Two of these link the rocker hooks of a toilet's push buttons to the flush valve below, so 400,000 are needed a year. At the bottom, each snaps sideways into a plastic clip 6 mm high, with a seat of 5.6 × 4.1 mm behind a mouth of 3.3 mm. From the clip's mid-height, the hook's lifting face is 143.8 mm up and on the same vertical line. The hook needs an opening 25 mm wide and 40 mm high, because the part sometimes rises while its hook stays down. In use the pull is about 10 N, and a palm on the button makes it 30 N. The parts hang in damp air and water of up to 45 °C.

The job is a straight pull with a clip at one end and a window at the other, which suits one flat acetal moulding, 3.9 mm thick. Acetal stays springy in water and slides against the hook.

The frame is 28.1 × 50.6 mm inside, so the hook has free travel. Its bars are 3.2 mm wide. Taken as pinned at its ends, the top bar sees 30 × 28.1 / 4 / 6.0 = 35 MPa. The gate sits in that bar, so the flows meet away from the hook.

The foot is a neck of 5.4 × 3.9 mm between two rounds of 8.2 mm, which lock it above and below the clip.

The shank is weak sideways: 5 N at the top gives about 55 MPa at the foot, near the yield. I accept this because the hook pulls in line.

The part in CadQuery (millimetres):

```python
"""Lift rod."""

import cadquery as cq

FIT = 0.1
ROD_W = 5.4
ROD_L = 147
FRAME_W = 34.5
FRAME_H = 57
FRAME_BAR = 3.2
SPOOL_R = 4.1
SPOOL_T = 2.6
CLIP_H = 6
ROD_T = 3.9

near, far = (CLIP_H + FIT) / 2, CLIP_H / 2 + SPOOL_T
frame_base = ROD_L - FRAME_H
frame_center = (0, 0, ROD_L - FRAME_H / 2)

stem = cq.Workplane("XY").box(ROD_W, ROD_T, frame_base + 1, centered=(True, True, False))
window = (
    cq.Workplane("XY", origin=frame_center)
    .box(FRAME_W - 2 * FRAME_BAR, ROD_T + 2, FRAME_H - 2 * FRAME_BAR)
    .edges("|Y")
    .fillet(0.5)
)
rod = (
    cq.Workplane("XY", origin=frame_center)
    .box(FRAME_W, ROD_T, FRAME_H)
    .edges("|Y")
    .fillet(1.5)
    .union(stem)
    .edges(cq.selectors.BoxSelector((-ROD_W, -1, frame_base - 0.5), (ROD_W, 1, frame_base + 0.5)))
    .fillet(1.5)
    .cut(window)
    .faces("|Y")
    .edges()
    .fillet(0.8)
)

# Foot: a flat neck between two round collars
collar = (
    cq.Workplane("XZ")
    .polyline([(0, near), (SPOOL_R, near + FIT), (SPOOL_R, far - 0.5), (SPOOL_R - 0.4, far - FIT), (0, far)])
    .close()
    .revolve(360, (0, 0, 0), (0, 1, 0))
)
foot = (
    cq.Workplane("XY")
    .box(ROD_W, ROD_T, CLIP_H + SPOOL_T)
    .union(collar)
    .union(collar.mirror("XY"))
)

result = rod.union(foot)
```
